- Needed: 30,000 a year, for a litter globe that turns 200° anticlockwise to empty itself.
- One side holds back 4.5 kg of clean litter (5.3 L); the other guides clumps of 20 to 60 mm to the waste port.
- Datum: globe axis and widest section, x right, y back, z up.
- Port: in the globe's wall at 74° from the right, 128 mm long, centred on y = 0.
- Entry: a round opening in the globe's front end, centred on the axis; its ring reaches radius 150 inside.
- Globe wall: inner radius 226 at y = 0; ends at y = -192.5 and 160.5. Ribs on it offer a face at x = -20 for the upper edge, leaning 0.5° away to each end.
- Rear shell: two 3.5 mm screws through the back at x = -27, z = 97 and 145.
- Sieve below: top edge at z = 17 through x = -173.5, skewed 17° (rear end to the right); its face leans 8° from upright, top to the right. Three tabs are screwed on parallel to x; their seats lie 14 mm up that face from the edge, 7 mm behind it, at -95, 48 and 140 mm along the edge.
- Wet, dusty, washed by hand.

Clumps have to slide off while the litter stays behind, so the wall is a folded sheet of PP, 2.5 mm thick and injection moulded.

From just above the sieve a ramp rises at 38° to the level. After the 200° turn it stands at 58°, so even sticky clumps should slide. It ends in an upright face at x = -20, beside the port. Two slanted cheeks narrow the path to 96 mm. That passes a 60 mm clump and leaves 16 mm a side to the 128 mm port. A further facet shuts the pocket beside the entry.

The edges keep 0.8 mm from the globe and lie against its ribs, so shrinkage can't jam the part. A slot of 5 mm stays open above the sieve.

Three bosses carry the sieve's tabs, and two lugs at the back take the screws from outside. The mould opens along x; only the lugs need a slide.

The model, in build123d:

```python
"""Pocket wall."""

from functools import cache
from math import asin, copysign, cos, degrees, radians, sin, tan
from build123d import *

WALL = 3.5
DRAFT = 0.6
UP = (0, 0, 1)
FORWARD = (0, -1, 0)
SIDES = (1, -1)
PILOT = {2.2: 1.75, 2.9: 2.3, 3.5: 2.8, 4.2: 3.3}  # holes for ISO 7049 thread-forming screws
BOSS = {2.2: 5.0, 2.9: 6.4, 3.5: 7.6, 4.2: 9.0}
GLOBE_R, SEAM_SLOPE = 229.5, 1.5
SHOULDER_R, SHOULDER_CENTRE = 193, (35, 55)
FACE_Y, FACE_R, FACE_SLOPE, FACE_FILLET = -196, 153, 3, 10
BACK_Y, BACK_FILLET = 164, 10
LAP = 5
FENCE_DRAFT = 0.5
SIEVE_X, SIEVE_TOP, SIEVE_SKEW, SIEVE_LEAN, SIEVE_WALL, SIEVE_SLOT = -173.5, 17, 17, 8, 2.5, 5
EDGE_GAP = 0.8
TABS_X = (-95, 48, 140)
TAB_HIGH = 14
TAB_BACK = 7
POCKET_X, POCKET_LEAN, POCKET_SCREWS = -20, 52, [(-27, 97), (-27, 145)]  # the pocket holds 5.3 L or more all through the dump
FUNNEL_HALF, FUNNEL_FRONT, FRONT_CHEEK, REAR_CHEEK, FACET_END = 48, -122, (32, 28), 50, (153, 120)


def at(point, way=UP):
    """A place whose z points along way."""
    return Plane(point, x_dir=(0, 1, 0) if way[0] else (1, 0, 0), z_dir=way).location


def polar(r, angle, y=0, z=0):
    return Vector(r * cos(radians(angle)), y, z + r * sin(radians(angle)))


def peg(d, length, draft=DRAFT):
    """A pin on z = 0 that narrows by its draft, or widens if that is negative."""
    return Solid.make_cone(d / 2, d / 2 - length * tan(radians(draft)), length) if draft else Solid.make_cylinder(d / 2, length)


def boss(screw, length):
    """A screw boss, from its tip to its root."""
    return peg(BOSS[screw], length, -DRAFT)


def pilot(screw, depth):
    """A cored hole that has the pilot size at half its depth."""
    return peg(PILOT[screw] + depth * tan(radians(DRAFT)), depth)


def slab(x, y, length, r=0.0, draft=DRAFT):
    """A block on z = 0 with round corners, drafted like a peg."""
    lost = length * tan(radians(draft))
    with BuildPart() as block:
        with BuildSketch(Plane.XY.offset(length if draft < 0 else 0)):
            more = max(-lost, 0)
            RectangleRounded(x + 2 * more, y + 2 * more, r + more) if r else Rectangle(x + 2 * more, y + 2 * more)
        extrude(amount=-length if draft < 0 else length, taper=abs(draft))
    return block.part


def outline(points):
    face = Face(Wire.make_polygon([Vector(p) for p in points]))
    return face if face.normal_at().Z > 0 else -face


def shoulder(angle, side, grow):
    r = SHOULDER_R + grow
    return SHOULDER_CENTRE[0] + r * cos(radians(angle)), side * (SHOULDER_CENTRE[1] + r * sin(radians(angle)))


def half_section(side, grow=0.0):
    """The globe's outline (r, y) from the seam to the front (-1) or back (1), grown by grow."""
    with BuildSketch() as section:
        with BuildLine():
            flat, slope = (BACK_Y + grow, 0) if side > 0 else (grow - FACE_Y, FACE_SLOPE)
            end = degrees(asin((flat - slope - SHOULDER_CENTRE[1]) / (SHOULDER_R + grow)))
            cap = [(0, side * flat), (FACE_R, side * flat)][:2 if slope else 1]
            ThreePointArc(*(shoulder(a, side, grow) for a in (SEAM_SLOPE, 20, end)))
            Polyline(shoulder(SEAM_SLOPE, side, grow), (GLOBE_R + grow, 0), (0, 0), *cap, shoulder(end, side, grow))
        make_face()
        fillet(section.vertices().sort_by_distance((*shoulder(end, side, grow), 0))[0], max((BACK_FILLET if side > 0 else FACE_FILLET) + grow, 1))
    return section.sketch


@cache
def barrel(grow=0.0):
    with BuildPart() as body:
        with BuildSketch():
            add([half_section(side, grow) for side in SIDES])
        revolve(axis=Axis.Y)
    return body.part


SIEVE = Plane((SIEVE_X, 0, SIEVE_TOP), x_dir=(sin(radians(SIEVE_SKEW)), cos(radians(SIEVE_SKEW)), 0), z_dir=(1, -tan(radians(SIEVE_SKEW)), -tan(radians(SIEVE_LEAN))))
RAMP = Plane((SIEVE_X + 1.2, 0, SIEVE_TOP + SIEVE_SLOT), x_dir=SIEVE.x_dir, z_dir=(1, -tan(radians(SIEVE_SKEW)), -tan(radians(POCKET_LEAN))))


def ramp_x(y, z):
    return RAMP.origin.X + y * tan(radians(SIEVE_SKEW)) + (z - RAMP.origin.Z) * tan(radians(POCKET_LEAN))


def vee(x, side):
    """All on one side of a face that stands at x where the shells meet, and leans away into each by its draft."""
    lean = x + side * 300 * tan(radians(FENCE_DRAFT))
    with BuildPart() as room:
        with BuildSketch():
            add(outline([(x, LAP), (lean, LAP + 300), (side * 400, LAP + 300), (side * 400, LAP - 300), (lean, LAP - 300)]))
        extrude(amount=300, both=True)
    return room.part


def tab_seat(x):
    """The face of a tab that lies on its boss, in the sieve's frame; z runs along the screw."""
    return Plane((x, TAB_HIGH, -TAB_BACK), z_dir=SIEVE.to_local_coords(SIEVE.origin + (1, 0, 0)))


def tab_places():
    return [SIEVE.from_local_coords(tab_seat(x).origin) for x in TABS_X]


def facing(a, b, c):
    """The plane through three points, turned toward the cat."""
    normal = (b - a).cross(c - a)
    return Plane(a, z_dir=normal * copysign(1, normal.X))


def funnel():
    """The ramp and two cheeks, which lead the clumps to an exit narrower than the port; and the facet that shuts the pocket beside the entry."""
    foot = RAMP.origin.Z
    front, rear = (Vector(ramp_x(y, foot), y, foot) for y in (FUNNEL_FRONT, BACK_Y - WALL))
    near, far = (Vector(POCKET_X, y, foot + (POCKET_X - ramp_x(y, foot)) / tan(radians(POCKET_LEAN))) for y in (-FUNNEL_HALF, FUNNEL_HALF))
    crest, heel = near - (0, *FRONT_CHEEK), Vector(POCKET_X, rear.Y, far.Z - REAR_CHEEK)
    return [RAMP, facing(front, near, crest), facing(rear, far, heel)], facing(front, crest, polar(*FACET_END, FACE_Y + WALL))


def pocket(inset=0.0):
    """All that lies behind the face of the pocket wall, by inset or more."""
    trough, facet = funnel()
    with BuildPart() as room:
        add(vee(POCKET_X - inset, -1))
        split(bisect_by=facet.offset(-inset), keep=Keep.BOTTOM)
        with BuildPart(mode=Mode.SUBTRACT):
            Box(900, 700, 700)
            for face in trough:
                split(bisect_by=face.offset(-inset))
    return room.part


def pocket_pilots():
    return [at((x, BACK_Y - WALL, z), FORWARD) * pilot(3.5, 11) for x, z in POCKET_SCREWS]


back = BACK_Y - WALL
with BuildPart() as wall:
    add(pocket())
    add(pocket(SIEVE_WALL), mode=Mode.SUBTRACT)
    split(bisect_by=Plane.XY.offset(SIEVE_TOP + SIEVE_SLOT))
    add(barrel(-WALL - EDGE_GAP), mode=Mode.INTERSECT)
    with BuildPart():  # bosses for the sieve's tabs
        add([at(place, (1, 0, 0)) * boss(3.5, 26) for place in tab_places()])
        add(pocket(SIEVE_WALL / 2), mode=Mode.INTERSECT)
    with BuildPart():  # lugs that are screwed to the rear shell
        add([at((x + 4.5, back - 6, z), (-1, 0, 0)) * slab(15, BOSS[3.5], 8.3) for x, z in POCKET_SCREWS])
        split(bisect_by=Plane.ZX.offset(back), keep=Keep.BOTTOM)
    add([*pocket_pilots(), *(at(place, (1, 0, 0)) * pilot(3.5, 14) for place in tab_places())], mode=Mode.SUBTRACT)

result = wall.part
```
